A spring clamp under a laser engraver's table grips stamp blanks. Its two guide rods run between two bars, one at the front edge of the table's opening and one at the rear. One design should serve for both.

Datum: the opening's edge and the table's underside, at mid-length. Each bar hangs from the table by two M3 screws at ±91 mm, 6 mm back from the edge. The 6 mm rods lie at ±116 mm, 13 mm below the table, and have M3 threads in their ends. They must find their own line when the jaw is run up to the bar.

Round each rod is a spring, 8.5 mm across and 14.4 mm long when solid. With the jaw fully drawn back, its seat on the jaw is only 8.4 mm from the front bar's face. A spring pushes with 11 N at most. There is room for 264 mm of length and 21 mm back from the edge. Quantity: 3,000 a year.

The springs decide this part. With 8.4 mm left between jaw and bar, a spring that is 14.4 mm long when solid would block the jaw. I sink it 14 mm into the bar, which leaves it 22.4 mm.

Each pocket is 9.5 mm wide, for the 8.5 mm spring with the rod's end inside it. Behind it, 4 mm of metal takes the rod's screw in a 3.4 mm hole. The M3 screw can float there until the rods have settled, and is then tightened.

The bar is 252 mm long, 18 mm wide and 20 mm deep. That leaves 2.2 mm of metal under the pockets and room for the screw heads behind. Turned end for end, the same bar fits the other edge.

It is sawn from 6063 aluminium flat bar and left plain. The pockets are drilled on the mill, and two M3 holes, 7 mm deep, are tapped in the top.

The part in CadQuery (millimetres):

```python
"""Clamp bar."""

import cadquery as cq

DECK_Z = 90
BAR_HALF, BAR_SCREW, BAR_INSET, BAR_WIDTH, BAR_DEPTH = 126, 91, 6, 18, 20
GUIDE_HALF = 116
GUIDE_Z = 77
SPRING_POCKET = 14
PITCH = {2: 0.4, 3: 0.5, 4: 0.7, 5: 0.8}


def turned(*outline):
    """A round piece from its half section of (radius, z)."""
    return cq.Workplane("XZ").polyline(outline).close().revolve(360, (0, 0, 0), (0, 1, 0))


def tapped(d, depth):
    """A blind tapped hole, with the drill's run-on and point."""
    core, drilled = (d - PITCH[d]) / 2, depth + 3 * PITCH[d]
    return turned((0, 0), (d / 2, 0), (d / 2, -depth), (core, -depth), (core, -drilled), (0, -drilled - 0.6 * core))


bar = cq.Workplane("XY", origin=(0, 0, -BAR_DEPTH)).box(
    2 * BAR_HALF, BAR_WIDTH, BAR_DEPTH, centered=(True, False, False)
)
for x in (-BAR_SCREW, BAR_SCREW):
    bar = bar.cut(tapped(3, 7).translate((x, BAR_INSET, 0)))
bar = (
    bar.faces("<Y")
    .workplane(origin=(0, 0, GUIDE_Z - DECK_Z))
    .pushPoints([(-GUIDE_HALF, 0), (GUIDE_HALF, 0)])
    .cboreHole(3.4, 9.5, SPRING_POCKET)
)

result = bar
```
